Steered wheel carrier for a field rover. Datum: wheel centre, y up, z outward.

- A fixed 15 mm pin comes down on the y axis. Its shoulder is at y = 86, and a circlip sits 12.3 mm lower. Use two flanged bearings, 15 × 24 × 5, flange 26 × 1.1.
- A servo horn, 34 × 8 × 2 mm, lies along x at y = 69 to 71 and steers with up to 2.45 N m. Its screw is driven from below, before the motor goes in.
- The gearmotor is 25 mm across, its rear can 24.4. It reaches 58 mm inward from its face at z = 5, which has two M3 holes 17 mm apart.
- The tyre has a radius of 66 mm and its inner edge is at z = -38. The hub begins at z = 12, and its coupling, 10 mm across, at z = 9.

Wheel load is 32 N, with 15 N sideways at the ground when sliding. Twenty a year.

The carrier has to reach over the tyre and down inside it, so it is an angle: a 12 mm arm on top, a 14 mm leg 3 mm inboard of the tyre, and a tube for the motor. At five rovers a year I print it in PETG. It lies on its side, so that the layers run round the bend.

At the top of the leg, sliding and weight add up to 15 × 0.14 + 32 × 0.048 = 3.6 N m. The leg is 34 mm wide and has 6 mm cross holes, which gives about 3.6 MPa. The bend sees more: its hole lies off centre, with 1.6 mm of wall on the inside and 5.4 mm on the outside, and 3.5 N m gives about 8 MPa in the thin wall. PETG bears some 45 MPa along its layers, so that holds too.

Both bearings sit in one seat, reamed to 23.97 mm in a single pass, with 5 mm of wall around it. Dogs under the arm take the horn with 0.3 mm of play, so the servo gives torque and carries no weight. At its peak they see 82 N each, about 11 MPa.

The motor's tube has a 5 mm slit and a pinch screw, to close on the thinner can. A 6 mm hole through the tube lets the driver reach the horn's screw.

The part in CadQuery (millimetres):

```python
"""Knuckle."""

import cadquery as cq

LEAD_IN = 0.5
PILOT = {2.2: 1.8, 2.9: 2.4, 3.5: 2.9}  # for tapping screws
CLEAR = {2.2: 2.6, 2.9: 3.4, 3: 3.4, 4: 4.5, 5: 5.5, 8: 8.4}
WHEEL_R = 63
LUG_H = 3
AXLE_Z = WHEEL_R + LUG_H
GEARMOTOR_D = 25
GEARMOTOR_HOLES = 17
GEARMOTOR_FACE = 5
LEG_IN, LEG_OUT, MOTOR_WALL = -55, -41, 3  # from the wheel's middle plane
PINCH_Y, PINCH_Z, PINCH_W, PINCH_SLIT, SPOT_FACE = -22, -48, 18, 5, 1
KNUCKLE_TOP, KNUCKLE_T, KNUCKLE_W, KNUCKLE_NOSE, KNUCKLE_R, KNUCKLE_CORNER = 152 - AXLE_Z, 12, 34, 17, 24, 5
F6802_FLANGE = (26, 1.1)
KNUCKLE_SEAT = 23.97
KNUCKLE_RECESS = 26.4
HORN_T = 2
HORN_W = 8
DOG_H, DOG_HALF, HORN_PLAY = 5, (11, 8), 0.3  # the horn's arms lie between dogs under the knuckle


def motor_tube(body):
    """Holds a gearmotor about the origin, with pinch ears under its inner end."""
    leg = LEG_OUT - LEG_IN
    collar = cq.Workplane("XY", origin=(0, 0, LEG_IN)).circle(KNUCKLE_W / 2).extrude(leg)
    ears = cq.Workplane("XY", origin=(0, PINCH_Y - 5, LEG_IN)).box(PINCH_W, -12 - (PINCH_Y - 5), leg, centered=(True, False, False))
    tube = (
        cq.Workplane("XY", origin=(0, 0, LEG_OUT))
        .circle(GEARMOTOR_D / 2 + MOTOR_WALL)
        .extrude(GEARMOTOR_FACE + MOTOR_WALL - LEG_OUT)
    )
    bore_r = (GEARMOTOR_D + 0.2) / 2
    bore = (
        cq.Workplane("XZ")
        .polyline([(0, LEG_IN), (bore_r + LEAD_IN, LEG_IN), (bore_r, LEG_IN + LEAD_IN), (bore_r, GEARMOTOR_FACE), (0, GEARMOTOR_FACE)])
        .close()
        .revolve(360, (0, 0), (0, 1))
    )
    shaft = cq.Workplane("XY").circle(7.5 / 2).extrude(10)
    screws = (
        cq.Workplane("XY")
        .pushPoints([(GEARMOTOR_HOLES / 2, 0), (-GEARMOTOR_HOLES / 2, 0)])
        .circle(CLEAR[3] / 2)
        .extrude(10)
    )
    slit = cq.Workplane("XY", origin=(0, PINCH_Y - 6, LEG_IN)).box(PINCH_SLIT, 6 - PINCH_Y, 35, centered=(True, False, False))  # the can is 0.6 thinner than the gearbox
    pinch = cq.Workplane("YZ", origin=(0, PINCH_Y, PINCH_Z))
    clearance = pinch.circle(CLEAR[2.9] / 2).extrude(PINCH_W)
    spot_face = pinch.workplane(offset=PINCH_W / 2 - SPOT_FACE).circle(6.2 / 2).extrude(PINCH_W / 2 + SPOT_FACE)
    pilot = pinch.circle(PILOT[2.9] / 2).extrude(-PINCH_W)
    return (
        body.union(collar).union(ears).union(tube)
        .cut(bore).cut(shaft).cut(screws).cut(slit)
        .cut(clearance).cut(spot_face).cut(pilot)
    )


under = KNUCKLE_TOP - KNUCKLE_T
dogs, sunk = under - DOG_H, F6802_FLANGE[1]
inner_r = KNUCKLE_R - 13

knuckle = (
    cq.Workplane("YZ")
    .moveTo(0, LEG_IN)
    .lineTo(KNUCKLE_TOP - KNUCKLE_R, LEG_IN)
    .tangentArcPoint((KNUCKLE_TOP, LEG_IN + KNUCKLE_R), relative=False)
    .lineTo(KNUCKLE_TOP, KNUCKLE_NOSE)
    .lineTo(under, KNUCKLE_NOSE)
    .lineTo(under, LEG_OUT + inner_r)
    .tangentArcPoint((under - inner_r, LEG_OUT), relative=False)
    .lineTo(0, LEG_OUT)
    .close()
    .pushPoints([(73, -42), (60, -48), (46, -48), (32, -48)])
    .circle(3)
    .extrude(KNUCKLE_W / 2, both=True)
    .edges("|Y").edges(">Z")
    .chamfer(KNUCKLE_CORNER)
)

dog_pair = (
    cq.Workplane("YZ")
    .polyline([(under, -DOG_HALF[0]), (under, DOG_HALF[0]), (dogs, DOG_HALF[1]), (dogs, -DOG_HALF[1])])
    .close()
    .extrude(KNUCKLE_W / 2, both=True)
)
horn = cq.Workplane("XY", origin=(0, dogs, 0)).box(KNUCKLE_W, 2 * (HORN_T + 1), HORN_W + HORN_PLAY)
knuckle = motor_tube(knuckle.union(dog_pair.cut(horn)))

# the driver's way to the horn screw
knuckle = knuckle.cut(cq.Workplane("XZ").circle(3).extrude(KNUCKLE_W / 2, both=True))

# the lower bearing goes in between the dogs
knuckle = knuckle.cut(
    cq.Workplane("XY", origin=(0, dogs, 0)).box(KNUCKLE_RECESS, DOG_H, 2 * DOG_HALF[0], centered=(True, False, True))
)

recess_r, seat_r = KNUCKLE_RECESS / 2, KNUCKLE_SEAT / 2
low, high = under + sunk, KNUCKLE_TOP - sunk
bearings = (
    cq.Workplane("XY")
    .polyline([
        (0, under), (recess_r, under), (recess_r, low),
        (seat_r + LEAD_IN, low), (seat_r, low + LEAD_IN),
        (seat_r, high - LEAD_IN), (seat_r + LEAD_IN, high),
        (recess_r, high), (recess_r, KNUCKLE_TOP), (0, KNUCKLE_TOP),
    ])
    .close()
    .revolve(360, (0, 0), (0, 1))
)

result = knuckle.cut(bearings)
```
